Two flat hub plates on a drone are held apart by the arm hinges, but nose and tail have none. There we want four posts per aircraft, 2,000 a year.

The gap between plate faces is 35 mm, the same as the hinges' height, so the post must match it. Measured from the post's axis, each plate has one 3.4 mm hole on centre. An M3 x 8 button-head screw, set with thread lock, comes through each: the lower plate is 3 mm thick, the upper 1.5 mm, so the screws reach 5 and 6.5 mm past the plate faces. The load is the screws' clamping and a hand pressing on the hub; no arm load passes here. Leads run close by, so leave no sharp edges. Used outdoors in dry weather. The workshop must be able to lift off the upper plate alone.

Length is what matters here: a post that differs from the 35 mm hinges would bow the plates. Turning from bar faces both ends square to that length.

6061-T6 aluminium is light and holds an M3 thread well enough for a screw that is undone only at repairs. The diameter is 5.5 mm, which leaves 1.25 mm of wall round the thread and a ring of contact round the plate's 3.4 mm hole. Each end is tapped 8 mm deep, 1.5 mm more than the longer screw reach, so no screw bottoms before it clamps. The middle 19 mm stays solid, and each end has its own screw. A plain round post would leave nothing to hold it by: undoing the upper screw could turn the post off the lower one, and the upper plate might not come off alone. So the post has two flats at mid-length, 4 mm apart and 6 mm long, where a 4 mm spanner holds it while the upper screw is undone; they are milled before tumbling. The ends have 0.3 mm chamfers. The posts are tumbled, which takes the burrs off near the leads, and then anodised.

CAD program (OpenSCAD, mm):

```openscad
// Standoff.

$fn = 96;

M3 = 3;
HUB_GAP = 35;
POST_D = 5.5;
POST_TAP = 8;
FLATS_APART = 4;  // for a 4 mm spanner, which holds the post while a screw is undone
FLATS_L = 6;
SIDES = [1, -1];
eps = 0.01;

// A solid of revolution about z from [radius, z] points.
module turned(half_section) {
    rotate_extrude()
        polygon(half_section);
}

// A half section from the middle to one end, completed for the other end.
function both_ways(half) =
    let (last = len(half) - 1, end = half[last][1])
    [
        each half,
        [0, end],
        [0, -end],
        for (i = [last:-1:0]) [half[i][0], -half[i][1]]
    ];

function rod_end(d, z) = [[d / 2, z - 0.3], [d / 2 - 0.3, z]];

module pin(half, depth) {
    end = half[len(half) - 1][1];
    difference() {
        turned(both_ways(half));
        for (s = SIDES) {
            rotate([90 - s * 90, 0, 0])
                translate([0, 0, end - depth])
                    cylinder(d = M3, h = depth + eps);
            translate([s * (FLATS_APART + POST_D) / 2, 0, 0])
                cube([POST_D, POST_D, FLATS_L], center = true);
        }
    }
}

pin(rod_end(POST_D, HUB_GAP / 2), POST_TAP);
```
